- Hinged end of a drone's arm, on the right side. The same part serves the front and rear arms.
- Datum: middle of the root block's end face. x runs out along the arm, y away from the hinge, z along the hinge.
- Arm: carbon tube, 16 outside, 14 inside, centred on x. Front tubes must be rolled 2 degrees and rear tubes -5 degrees about x, each fixed by a 2 mm pin.
- Hinge: 4 mm pin at (2.9, -17.7) in two flanged bushes, 5.5 outside, 6 long with the flange, flange 0.75 thick. The block's fork is open from z = -11.1 to 7.5.
- Open, the arm stops on a set screw that stands 0.5 mm out of the block's end face at y = 7.8.
- The arm folds 125 degrees, then stops against the block, whose side then lies along the arm at y = -23.8.
- Lock: a 9 mm collar at (-11.8, -16.8) must hold the arm open, and again when folded. The block leaves a slot for this from z = -11.1 to -6.45, which reaches 12.8 mm from the hinge's axis.
- Four leads pass through a 10 mm way.
- Load: 34 N along z at x = 302.
- Outdoors, -20 to 50 °C; 400 a year.

At the hinge the load is 34 x 299 = 10.2 N m. I make the knuckle 16.9 mm tall, nearly filling the fork. The bushes then work 11.7 mm apart and take 870 N each, 41 MPa on their bore.

The body is 20.5 mm square, which leaves 2.25 mm beside the tube, so I use 7075-T6. The tube enters 23.5 mm. A 1 mm slit and two M3 screws pinch it, and two 2.05 mm cross holes, at x = 8 and 20, take the pin for a front or a rear arm. One part thus serves both.

A sector 3.5 mm thick, radius 12.4, reaches back into the block. The collar stands at its end when the arm is open and rises into a notch when it is folded. A ledge beside the sector is the folded stop.

The tube's bore is made first, while the block is still square and easy to hold. The outline is milled next and the slit sawn last, by a 63 mm saw fed in from the tube's end until its axis is at (41.5, -22). An arbor up to 28 mm across then stays clear of the end face, and so of rib and ledge. The slit opens the tube's bore from x = 13.3, so both screws pinch the tube. A standard 32 mm saw with its axis at (24, -20) would open it from 13.4, but that axis lies 3.5 mm from the rib, and the saw's 8 mm bore alone takes 4. Bevels on three long edges take off weight.

The model, in CadQuery:

```python
"""Right socket."""

import math
import cadquery as cq

CLEAR = {2: 2.4, 2.5: 2.9, 3: 3.4}
LEAD = 0.3  # lead-in chamfer
SWEEP = 35  # of each open arm, from the aircraft's crosswise axis
FOLD = 90 + SWEEP
FRONT_CANT, REAR_CANT = 2, 5  # each motor is rolled about its arm, to help yaw
TUBE_D = 16
CLOCK_HOLE = 2.05
CLOCK_X = (8, 20)  # where the tube's pin passes the socket: a front tube is drilled for the first hole, a rear tube for the second
BUTT_W = 22
BLOCK_TOP = 11.5
BLOCK_SIDE = BUTT_W / 2 * math.sin(math.radians(SWEEP))
WIREWAY_D = 10
BUTT_GAP = 0.5
HINGE = (12.5, 12.8)
KNUCKLE_R = 4.8
LUG_T = 4
ROOT_R = 1.7
BUSH_D = 5.5
BUSH_T = 0.75
FORK_PLAY = 0.1
SOCKET_AF, SOCKET_L, SOCKET_FLOOR, BEVEL_FROM = 20.5, 27, 3.5, 12
TONGUE_TOP = BLOCK_TOP - LUG_T - FORK_PLAY - BUSH_T
BEVELS = [(-1, 1, 5), (-1, -1, 5), (1, 1, SOCKET_AF / 2 - TONGUE_TOP)]  # side in y and z, size
RIB_Y = 16.5
PINCH = [(17.5, 13.2), (23.5, 13.2)]
SLIT_W, SLIT_SAW, SLIT_X, SLIT_Y = 1, 63, 41.5, 22  # the saw's thickness and diameter, and its axis at the end of the cut
LOCK = (0, 20.5)
SECTOR_R, SECTOR_T, SECTOR_FROM = 12.4, 3.5, 48
STOP_FROM, STOP_TO = 16, 24
COLLAR_D = 9


def polar(r, angle, centre=(0, 0)):
    return centre[0] + r * math.cos(math.radians(angle)), centre[1] + r * math.sin(math.radians(angle))


def on_arm(point):
    """A point of a root block's plan, seen from its open arm."""
    x, y = point
    c, s = math.cos(math.radians(SWEEP)), math.sin(math.radians(SWEEP))
    return x * c - y * s, x * s + y * c


def at_corners(part, *points):
    """The part's upright edges at the points."""
    return part.edges("|Z").filter(lambda e: any(math.dist(e.Center().toTuple()[:2], p) < 0.01 for p in points))


half, hinge, lock = SOCKET_AF / 2, on_arm(HINGE), on_arm(LOCK)
neck = (BUTT_GAP, hinge[1] - math.sqrt(KNUCKLE_R**2 - (hinge[0] - BUTT_GAP) ** 2))


def tongue():
    """The socket's knuckle and pinch rib."""
    waist = (hinge[0] + math.sqrt(KNUCKLE_R**2 - (hinge[1] - RIB_Y) ** 2), RIB_Y)
    plan = (
        cq.Workplane("XY", origin=(0, 0, -half))
        .moveTo(BUTT_GAP, -half)
        .lineTo(SOCKET_L, -half)
        .lineTo(SOCKET_L, RIB_Y)
        .lineTo(*waist)
        .threePointArc(polar(KNUCKLE_R, 90, hinge), neck)
        .close()
        .extrude(half + TONGUE_TOP)
    )
    return at_corners(plan, neck, waist).fillet(ROOT_R)


def sector():
    """The lock sector and the ledge that stops it when folded."""
    ledge = hinge[1] + HINGE[0] - BLOCK_SIDE
    toward = math.degrees(math.atan2(lock[1] - hinge[1], lock[0] - hinge[0])) % 360
    heel = polar(KNUCKLE_R, toward, hinge)
    plan = (
        cq.Workplane("XY", origin=(0, 0, -half))
        .moveTo(BUTT_GAP, -half)
        .lineTo(SOCKET_L, -half)
        .lineTo(SOCKET_L, RIB_Y)
        .lineTo(STOP_TO, ledge)
        .lineTo(STOP_FROM - 2, ledge)
        .lineTo(*polar(SECTOR_R, SECTOR_FROM, hinge))
        .threePointArc(polar(SECTOR_R, (SECTOR_FROM + toward) / 2, hinge), polar(SECTOR_R, toward, hinge))
        .lineTo(*heel)
        .threePointArc(polar(KNUCKLE_R, 210, hinge), neck)
        .close()
        .extrude(SECTOR_T)
    )
    plan = at_corners(plan, neck, heel, (STOP_FROM - 2, ledge)).fillet(ROOT_R)
    top = cq.Workplane("XY", origin=(0, 0, SECTOR_T - half))
    return (
        plan.copyWorkplane(top)
        .pushPoints([lock])
        .hole(COLLAR_D + 0.04)
        .copyWorkplane(top)
        .pushPoints([polar(math.dist(hinge, lock), toward - FOLD, hinge)])
        .hole(COLLAR_D + 2 * FORK_PLAY)  # the collar rises into this when the arm is folded
    )


CANTS = (-FRONT_CANT, REAR_CANT)

body = (
    cq.Workplane("YZ", origin=(BUTT_GAP, 0, 0))
    .rect(SOCKET_AF, SOCKET_AF)
    .extrude(SOCKET_L - BUTT_GAP)
    .union(tongue())
    .union(sector())
)

for sy, sz, size in BEVELS:
    body = body.cut(
        cq.Workplane("YZ", origin=(BEVEL_FROM, 0, 0))
        .polyline([(sy * half, sz * half), (sy * (half - size), sz * half), (sy * half, sz * (half - size))])
        .close()
        .extrude(SOCKET_L)
    )
for sy, sz, size in BEVELS:
    corner = cq.Location((BEVEL_FROM, sy * half, sz * half), (1, 0, 0), 90 + 90 * sz)
    turn = cq.Location((0, 0, 0), (0, 0, 1), -90 * sy * sz)
    cone = cq.Solid.makeCone(size, 0, size).moved(corner * turn)
    body = body.cut(cq.Workplane(obj=cone))  # where each bevel runs out

mouth = cq.Workplane("YZ", origin=(SOCKET_L, 0, 0))
tongue_top = cq.Workplane("XY", origin=(0, 0, TONGUE_TOP))
slit = cq.Workplane("XY").center(SLIT_X, SLIT_Y).circle(SLIT_SAW / 2).extrude(SLIT_W / 2, both=True)
body = (
    body.copyWorkplane(mouth)
    .cskHole(TUBE_D, TUBE_D + 2 * LEAD, 90, depth=SOCKET_L - SOCKET_FLOOR)
    .copyWorkplane(mouth)
    .hole(WIREWAY_D, SOCKET_L)
    .copyWorkplane(tongue_top)
    .pushPoints([hinge])
    .hole(BUSH_D, SOCKET_AF)
    .cut(slit)
    .copyWorkplane(tongue_top)
    .pushPoints(PINCH)
    .cboreHole(3, CLEAR[3], TONGUE_TOP, depth=SOCKET_AF)
)
for x, cant in zip(CLOCK_X, CANTS):
    canted = cq.Workplane(cq.Plane(cq.Location((x, 0, 0), (1, 0, 0), cant)))
    body = body.copyWorkplane(canted).hole(CLOCK_HOLE, TUBE_D)

result = body.mirror("XZ")
```
